A robot's welded floor frame needs a cross member at each end, 600 a year. Two side beams, each 200 wide and 120 high, butt against its inner face with their centres 300 mm either side of its middle. Top and bottom must lie flush with theirs, and 5 mm caps close its ends to make the frame 800 mm wide. Feet under both ends carry it 25 mm off the floor.

On top sit two removable brackets, each held by a pair of M8 screws. Measured from the beam's middle, the screws lie at ±182 and ±218 mm along it and 2 mm off its centreline, toward the frame. Each bracket can be pushed outward with 1 kN, 62 mm above the beam, and tips about its foot's outer edge, 22 mm behind the screws. The frame stands in a damp workshop.

The beam has to match a 120 mm height, close a frame and hold four screws that can't be reached from inside. A hollow section in S235 does all three: it is stiff in twist, welds readily and needs only a saw cut. I make it 80 wide and 790 long, which leaves 5 mm for a cap at each end.

The screws decide the wall. Tipping pulls each pair with 1,000 × 62 / 22 = 2.8 kN, or 1.4 kN a screw. An 8 mm wall gives M8 more than six threads, a full diameter of engagement, so no nuts or welded bosses are needed. A 5 mm wall would leave only four.

The four holes are drilled and tapped in a jig, straight through the top wall. The outside corners have a 12 mm radius. The beam is painted together with the welded frame.

The model, in build123d:

```python
"""End beam."""

from functools import cache
from typing import NamedTuple
from build123d import *

class Thread(NamedTuple):
    pitch: float
    core: float
    clear: float
    head: float
    sink: float  # counterbore
    key: float


M = {3: Thread(0.5, 2.5, 3.4, 5.5, 6.5, 2.5), 4: Thread(0.7, 3.3, 4.5, 7, 8, 3), 5: Thread(0.8, 4.2, 5.5, 8.5, 10, 4),
     6: Thread(1, 5, 6.6, 10, 11, 5), 8: Thread(1.25, 6.8, 9, 13, 15, 6), 10: Thread(1.5, 8.5, 11, 16, 18, 8),
     12: Thread(1.75, 10.2, 13.5, 18, 20, 10), 16: Thread(2, 14, 17.5, 24, 32, 14)}


def on(way, x=0, y=0, z=0):
    """The plane through a point that faces along an axis, such as "-Y"."""
    normal = [(1 if way[0] == "+" else -1) * (way[1] == k) for k in "XYZ"]
    return Plane((x, y, z), x_dir=(0, 1, 0) if way[1] == "X" else (1, 0, 0), z_dir=normal)


FRAME_WIDE = 800
FRAME_FRONT = -297
FRAME_LONG = 1700
BEAM_HIGH = 120
BEAM_CORNER = 12
END_BEAM = 80
CAP_T = 5
END_WALL = 8  # thick enough for M8 threads
FRAME_MID = FRAME_FRONT + FRAME_LONG / 2
BED_FRONT = -182
JACK_GAP = 15
BRACKET_X = 200
BRACKET_HOLES = [(-58, -18), (-58, 18)]
CUTS = []
DOWN = (Align.CENTER, Align.CENTER, Align.MAX)


def note(kind, name, at, **sizes):
    CUTS.append(dict(kind=kind, name=name, at=at, **sizes))


def sunk(at, points, d, depth, above=0):
    with Locations(at.offset(above)), Locations(*points):
        Cylinder(d / 2, depth + above, align=DOWN, mode=Mode.SUBTRACT)


def tap(name, at, points, size, depth, through=False, drilled=0, above=0, fine=0):
    pitch, core = (fine, size - fine) if fine else M[size][:2]
    drilled = drilled or depth + (0 if through else 3 * pitch)
    note("tap", name, at, points=points, size=size, pitch=pitch, core=core, fine=fine, depth=depth, drilled=drilled, through=through, above=above)
    sunk(at, points, size, depth, above)
    if drilled > depth:
        sunk(at, points, core, drilled)


def hollow_section(wide, high, wall, corner, long, axis="Z"):
    """A length of hollow section about its middle; wide lies along the next axis after its own."""
    note("saw", "section", Plane.XY, axis=axis, long=long, section=dict(type="box", w=wide, h=high, wall=wall, r=corner))
    at = {"X": Plane.YZ, "Y": Plane.ZX, "Z": Plane.XY}[axis]
    with BuildSketch(at) as outline:
        RectangleRounded(wide, high, corner)
        RectangleRounded(wide - 2 * wall, high - 2 * wall, corner - wall, mode=Mode.SUBTRACT)
    extrude(outline.sketch, long / 2, both=True)


BRACKET_OFF = FRAME_MID - (BED_FRONT - JACK_GAP)  # the end brackets' faces, from the frame's middle
END_OFF = (FRAME_LONG - END_BEAM) / 2


@cache
def make_end_beam():
    with BuildPart() as beam:
        hollow_section(END_BEAM, BEAM_HIGH, END_WALL, BEAM_CORNER, FRAME_WIDE - 2 * CAP_T, "X")
        points = [(side * BRACKET_X + across, END_OFF - BRACKET_OFF + along) for side in (-1, 1) for along, across in BRACKET_HOLES]
        tap("bracket screws", on("+Z", z=BEAM_HIGH / 2), points, 8, END_WALL, through=True)
    return beam.part


result = make_end_beam()
```
